An arm is wanted on the outside of each wheel leg of a nursery tractor. It carries the top of an upright guide in which an implement hitch slides. A second arm below it holds the guide's lower part. An 8 mm cap, made separately, is welded on the arm's outer end.

Measure from the leg's outer face, which is 200 mm deep. Its upright corners are rounded to 16 mm, so 168 mm of it is flat. The guide is a 70 mm square tube, centred 240 mm out. Its front face lies in the plane of the leg's rear face.

On top of the arm sits a lock valve, centred 90 mm out. Its two ears are 4 mm thick and have holes for M6 screws, 124 mm apart along the arm.

If an implement jams, the hitch cylinder loads the guide with up to 23 kN vertically. Assume that this arm may have to take all of it. Outdoor use; 20 a year.

A jammed implement both bends and twists the arm, because the guide hangs behind it. That calls for a closed section. I saw it square from 100 × 100 × 6 hollow section in S355, and it is welded to the leg with its rear face flush with the leg's. The guide then lies flat against it.

The leg's rounded corner falls away there, though. The arm's square-cut end leaves its rear wall 3.5 mm short of the leg at the wall's inner face and 16 mm at its outer face. The sums below count on all four walls, and a plain fillet can't bridge that gap. I use it as the weld's groove, so the saw cut stays square, and have it filled to the wall's full 6 mm. A 3 mm backing strip closes the groove from inside. It is tacked to the rear wall before the arm goes on, and stands 1.5 mm out of the arm's end, where the leg is 1.6 mm away. The groove holds some 44 mm² of weld, which takes several runs.

The worst load gives 23 kN × 0.24 m = 5.5 kN m at the root. On about 62 cm³ that is 89 MPa. The twist, at an 85 mm offset, adds some 19 MPa of shear.

A length of 285 mm reaches 10 mm past the guide's outer edge, enough for the weld.

Two M6 threads in the top wall, 28 and 152 mm from the leg, take the valve. With 4 mm ears, an M6 × 10 screw uses the wall's full 6 mm, so no nuts are needed inside a closed tube.

CAD program (FreeCAD, mm):

```python
"""Upper stub: z runs outward from the leg's outer face, and x is up.
LEG_X and LOCK_VALVE_X are measured from the tractor's middle."""

import FreeCAD as App
import Part
from FreeCAD import Vector

LEG = (100, 200, 8)
UPPER_STUB = (100, 100, 6)
LEG_X = 595
LEG_OUT = LEG_X + LEG[0] / 2
STUB_LONG = 285
LOCK_VALVE_X = 735
LOCK_VALVE_SCREWS = (-62, 62)
X = Vector(1, 0, 0)


def holes(shape, points, way, d, deep):
    return shape.cut([Part.makeCylinder(d / 2, deep, Vector(*p), way) for p in points])


def rounded_bar(wide, high, long, radius):
    bar = Part.makeBox(wide, high, long, Vector(-wide / 2, -high / 2, 0))
    corners = [e for e in bar.Edges if e.BoundBox.ZLength > long / 2]
    return bar.makeFillet(radius, corners)


def tube(section, long):
    """A hollow section along z from 0."""
    wide, high, wall = section
    outside = rounded_bar(wide, high, long, 2 * wall)
    inside = rounded_bar(wide - 2 * wall, high - 2 * wall, long, wall)
    return outside.cut(inside)


stub = tube(UPPER_STUB, STUB_LONG)  # cut square: at the leg's round corner the rear wall's gap is the weld's groove, filled over a backing strip
stub = holes(stub, [(UPPER_STUB[0] / 2, 0, LOCK_VALVE_X - LEG_OUT + x) for x in LOCK_VALVE_SCREWS], -X, 6, UPPER_STUB[2])

result = stub
Part.show(result)
```
